At each rear corner of the robot's deck we need a guard that also locates a load platform. Measure forward from the rear edge of the hull's side plate, and down from the deck's top.

The guard lies flat on the hull's side. Three M8 threads in the hull take it: 13 mm forward at 28.4 and 50.4 mm down, and 88 mm forward at 50.4 mm down. The platform has a 24 mm round peg at each side, whose centre comes 92.5 mm forward and whose underside comes 28.4 mm down. It brings up to 1.5 kN per peg. A lashing needs an M8 eye bolt pointing rearward, 27.4 mm down and about 20 mm behind the edge.

The track runs 78 mm down and 25 mm out from the hull. A rail begins 143 mm forward. Expect knocks against walls. Both sides should use one part; 80 a year.

The eye bolt decides the thickness. Its M8 thread goes into the plate's rear edge, and 19 mm S235 leaves 5.5 mm of steel on each side of it. The same thickness gives the peg a broad seat and takes knocks. The outline is laser-cut; the screw holes and the thread are made in a jig.

The peg drops into a notch 25 mm wide with 10 mm corner radii, which a 24 mm round clears. Below it, 17.5 mm of steel remain above the front screw hole. Behind the notch the plate is level with the deck. Ahead of it the plate is 5.4 mm lower.

The tail reaches 20 mm behind the hull and narrows to 28 mm round the thread. The lower edge is 65 mm below the deck, 13 mm clear of the track. All holes are plain, without countersinks, so the same plate fits either side.

CAD program (FreeCAD, mm):

```python
"""Deck cheek. Guards the deck's corner and seats a load platform, which is lashed to the eye bolt in its tail.
The rear edge of the hull's side plate is at x = -531, the deck's top at z = 360.35, and the middle of the cheek's thickness at y = 0."""

import math
import FreeCAD as App
import Part
from FreeCAD import Vector

X, Y = Vector(1, 0, 0), Vector(0, 1, 0)  # forward, left
PLATE_6 = 6.35
PLATE_19 = 19.05
PITCH = {3: 0.5, 4: 0.7, 5: 0.8, 6: 1, 8: 1.25, 10: 1.5, 12: 1.75, 16: 2}
CLEAR = {3: 3.4, 4: 4.5, 5: 5.5, 6: 6.6, 8: 9, 10: 11, 12: 13.5, 16: 17.5}
TAP_DEPTH = {4: 9, 5: 8.5, 6: 14, 8: 16, 10: 24, 12: 27}  # of blind threads
HULL_TOP = 352
STERN_X = -531
GASKET_GAP = 2
DECK_Z = HULL_TOP + GASKET_GAP
DECK_TOP = DECK_Z + PLATE_6
CHEEK_FRONT, CHEEK_TAIL, CHEEK_LOW, CHEEK_NOSE_Z, CHEEK_TAIL_H = -400, -551, 295, 355, 28
CHEEK_NOTCH = (-451, -426, 332)  # from, to, floor: the seat of the load platform's peg
CHEEK_SCREWS = [(-518, 332), (-518, 310), (-443, 310)]
EYE_Z = 333


def outline(y, corners):
    """A face at y, bounded by corners (x, z) or (x, z, radius)."""
    points, runs = [Vector(c[0], y, c[1]) for c in corners], []
    for k, (p, corner) in enumerate(zip(points, corners)):
        if len(corner) == 2:
            runs.append([p])
            continue
        a, b = (points[k - 1] - p).normalize(), (points[(k + 1) % len(points)] - p).normalize()
        half, r = a.getAngle(b) / 2, corner[2]
        runs.append([p + a * (r / math.tan(half)), p + (a + b).normalize() * (r / math.sin(half) - r), p + b * (r / math.tan(half))])
    edges = []
    for k, run in enumerate(runs):
        if (runs[k - 1][-1] - run[0]).Length > 1e-6:
            edges.append(Part.LineSegment(runs[k - 1][-1], run[0]).toShape())
        if len(run) == 3:
            edges.append(Part.Arc(*run).toShape())
    return Part.Face(Part.Wire(edges))


def holes(shape, points, way, d, depth):
    for p in points:
        shape = shape.cut(Part.makeCylinder(d / 2, depth, p, way))
    return shape


def drilled(shape, points, way, d, depth):
    """Blind holes that end in the drill's point."""
    shape = holes(shape, points, way, d, depth)
    for p in points:
        shape = shape.cut(Part.makeCone(d / 2, 0, 0.3 * d, p + way * depth, way))
    return shape


def core_size(d):
    """The stock drill for a thread."""
    size = d - PITCH[d]
    return round(size + 0.001, 1) if size < 13 else round(size * 2) / 2


def tapped(shape, points, way, d):
    """Blind threads, drilled three pitches deeper."""
    depth = TAP_DEPTH[d]
    shape = drilled(shape, points, way, core_size(d), depth + 3 * PITCH[d])
    return holes(shape, points, way, d, depth)


rear, front, floor = CHEEK_NOTCH
corners = [(CHEEK_FRONT, CHEEK_LOW, 4), (CHEEK_FRONT, CHEEK_NOSE_Z, 3), (front, CHEEK_NOSE_Z, 3), (front, floor, 10), (rear, floor, 10), (rear, DECK_TOP, 3),
           (STERN_X, DECK_TOP, 6), (CHEEK_TAIL, EYE_Z + CHEEK_TAIL_H / 2, 4), (CHEEK_TAIL, EYE_Z - CHEEK_TAIL_H / 2, 4), (STERN_X, CHEEK_LOW, 8)]
cheek = outline(-PLATE_19 / 2, corners).extrude(Y * PLATE_19)
cheek = holes(cheek, [Vector(x, -PLATE_19 / 2, z) for x, z in CHEEK_SCREWS], Y, CLEAR[8], PLATE_19)
cheek = tapped(cheek, [Vector(CHEEK_TAIL, 0, EYE_Z)], X, 8)

result = cheek.removeSplitter()
Part.show(result)
```
